- Turns a placement head's spindle: takes torque from a tube above and passes it to a ball spline nut, through which a 6 mm shaft slides.
- Datum: lower face of the lower bearing, y up.
- Bearings 15 × 24 × 5 mm at y 0 to 5 and 12.5 to 17.5, with a spacer between. Their inner rings' end faces reach 17.9 mm diameter.
- A lock nut M15 × 1, 9.5 mm long, clamps the inner rings from above; the housing must be held meanwhile.
- Spline nut: 12 mm diameter, 21 mm long, with a flat 3.5 mm from its lower end for an M3 set screw.
- The tube's spigot, 9 mm and 11 mm long, is pressed in from above.
- A coupling on the shaft rises to y −9.6.
- Torque: 0.11 N m peak.
- 800 a year, indoors.

Everything here is round and must run true, so the housing is turned from 303 stainless bar, with h6 seats for the bearings.

The spline nut goes in from below and the tube from above. The nut's bore is 21 mm deep and ends under the upper bearing, so it leaves 1.5 mm of wall beneath the bearing seats but none of it lies under the M15 thread. There the socket for the tube is only 9 mm, and over 2 mm of metal remains below the thread. A 7.5 mm waist between the two bores lets the shaft through.

The head below the bearings is 17.8 mm in diameter: a full shoulder for the inner ring that doesn't touch the shield. It is 7.1 mm long and stays 2.5 mm above the rising coupling. Two flats, 16 mm across, take a spanner while the lock nut is tightened, and the set screw has 2.9 mm of wall for its thread.

The model, in OpenSCAD:

```openscad
// Spline housing.
//
// z points up the axis from the housing's lower end; the brief's y 0 lies at z 7.1.
// BRACKET_Y, HOUSING_Y and HOUSING_END are places along the whole placement head, where the brief's y 0 is 154.1.

$fn = 96;
eps = 0.01;

LEAD_IN = 0.3;
BRACKET_Y = 171;
PROUD = 0.6;  // the upper bearing stands so far out of the bracket that holds both bearings, whose top face is at BRACKET_Y
SPLINE_BEARING = [15, 24, 5];  // 6802
SPACER_L = 7.5;
SPLINE_SEAT = 2 * SPLINE_BEARING[2] + SPACER_L - PROUD;
SPLINE_NUT_D = 12;
SPLINE_NUT_L = 21;
HOUSING_Y = 147;
HEAD_D = 17.8;
HOUSING_END = 184;
HEAD_SCREW = 3.5;
HEAD_AF = 16;  // held by these flats while its nut is tightened
HEAD_FLAT_L = 4.5;
TUBE_FIT_D = 9;
TUBE_FIT_L = 11;
HOUSING_L = HOUSING_END - HOUSING_Y;
HEAD_L = BRACKET_Y - SPLINE_SEAT - HOUSING_Y;
HOUSING_WAIST = 7.5;

// A body of revolution about z through [diameter, z].
module turned(profile) {
    rotate_extrude()
        polygon([for (p = profile) [p[0] / 2, p[1]]]);
}

// A flat-bottomed seat down from z = 0, with its lead-in.
module bore(d, depth, lead = LEAD_IN) {
    turned([[0, eps], [d + 2 * lead, eps], [d + 2 * lead, 0], [d, -lead], [d, -depth], [0, -depth]]);
}

HOUSING_OUTSIDE = [
    [HEAD_D - 0.6, 0],
    [HEAD_D, LEAD_IN],
    [HEAD_D, HEAD_L],
    [SPLINE_BEARING[0], HEAD_L],
    [SPLINE_BEARING[0], HOUSING_L - 2],
    [SPLINE_BEARING[0] - 2, HOUSING_L - 1],
    [SPLINE_BEARING[0] - 2, HOUSING_L]
];

module housing() {
    difference() {
        turned(concat(HOUSING_OUTSIDE, [[HOUSING_WAIST, HOUSING_L], [HOUSING_WAIST, 0]]));

        translate([0, 0, HOUSING_L])
            bore(TUBE_FIT_D, TUBE_FIT_L + 1);
        mirror([0, 0, 1])
            bore(SPLINE_NUT_D, SPLINE_NUT_L);

        translate([0, 0, HEAD_SCREW])
            rotate([0, 90, 0])
                cylinder(r = 1.5, h = HEAD_D);

        for (s = [0, 1])
            mirror([0, s, 0])
                translate([-HEAD_D, HEAD_AF / 2, -eps])
                    cube([2 * HEAD_D, HEAD_D - HEAD_AF / 2, HEAD_FLAT_L + eps]);
    }
}

housing();
```
